- Locks a syringe's folding barrel in line and presses on the cartridge. The plunger withdraws it.
- Datum: the barrel's mouth; plus is rearward.
- Barrel: 9.3 mm bore. Cartridges end between -5.5 and -3; glass 9.0 mm outside, 6.85 mm inside. The rim swings on an 8.5 mm radius about a pivot at -6.5.
- Guide: 9.3 mm bore from +1.5 to +7.3, then a 13 mm seat to +8.5.
- Rear pocket: 13 mm bore from +9, with a flat floor at +28.5 pierced by a 7.5 mm hole.
- Spring: 12.5 mm outside, 10.1 mm inside, from +8.5 to the floor; 25 N fitted, solid at 9 mm.
- Plunger: 4.9 mm rod with a 5.8 mm collar. Collar and point together are 7.5 mm long, and the point must not touch the swinging rim.
- Loads: 254 N sideways at the mouth; 100 N rearward from the collar.
- Steam at 134 °C; 600 a year.

Barrel and guide have the same bore, so one 9.27 mm diameter runs in both with 0.03 mm of play. The sleeve is turned in 316 and polished, with body and rod guide cut in one chucking.

The nose rests at -5.5, where it just meets the shortest cartridge. The flange, 12.5 by 1.2 mm, stops it in the seat and takes the spring. The whole sleeve is 26.5 mm long, so its 9.5 mm tail reaches the pocket's floor after 7.5 mm. The spring is then 12.5 mm long, 3.5 mm short of solid, and the nose clears the swinging rim by about 0.5 mm.

A recess 6.2 mm wide and 11 mm deep swallows the collar and leaves the point 3.5 mm inside. Its floor steps down to a 5.0 mm rod bore, and the collar pulls on that step. The wall round the recess is 1.5 mm, so the 254 N bends it very little.

CAD program (CadQuery, mm):

```python
"""Locking sleeve. Its nose is at z = 0, 5.5 mm ahead of the barrel's mouth, and z runs rearward.

The _AT places count from the barrel's front tip, 86.5 mm ahead of its mouth.
"""

import cadquery as cq

LOCK_FIT = 0.03
EDGE = 0.3
CHAMBER_D = 9.3
FORK_AT = 77
FORK_FLANGE_L = 1
EAR_L = 11
FORK_SPIGOT_L = 6
FORK_L = EAR_L + FORK_FLANGE_L + FORK_SPIGOT_L
HEAD_AT = FORK_AT + EAR_L + FORK_FLANGE_L
HEAD_L = 25
CAP_SPIGOT_L = 18.5
POCKET_L = 19.5
CAP_AT = HEAD_AT + HEAD_L - CAP_SPIGOT_L
GUIDE_D = 5
SLEEVE_D = CHAMBER_D - LOCK_FIT  # one diameter runs in both guide and barrel
SLEEVE_AT, SLEEVE_TRAVEL = 81, 7.5
RECESS_D, RECESS_L = 6.2, 11  # keeps the plunger's point outside the barrel's swing, even with the plunger let go
FLANGE_D, FLANGE_L, TAIL_D = 12.5, 1.2, 9.5
SPRING_AT = FORK_AT + FORK_L
FLANGE_FROM = SPRING_AT - FLANGE_L - SLEEVE_AT
SLEEVE_L = CAP_AT + POCKET_L - SLEEVE_TRAVEL - SLEEVE_AT

sleeve = (
    cq.Workplane("XY")
    .circle(SLEEVE_D / 2)
    .extrude(FLANGE_FROM)
    .faces(">Z")
    .workplane()
    .circle(FLANGE_D / 2)
    .extrude(FLANGE_L)
    .faces(">Z")
    .workplane()
    .circle(TAIL_D / 2)
    .extrude(SLEEVE_L - FLANGE_FROM - FLANGE_L)
    .faces("<Z or >Z")
    .edges()
    .chamfer(EDGE)
    .faces("<Z")
    .workplane()
    .cboreHole(GUIDE_D, RECESS_D, RECESS_L)
)

result = sleeve
```
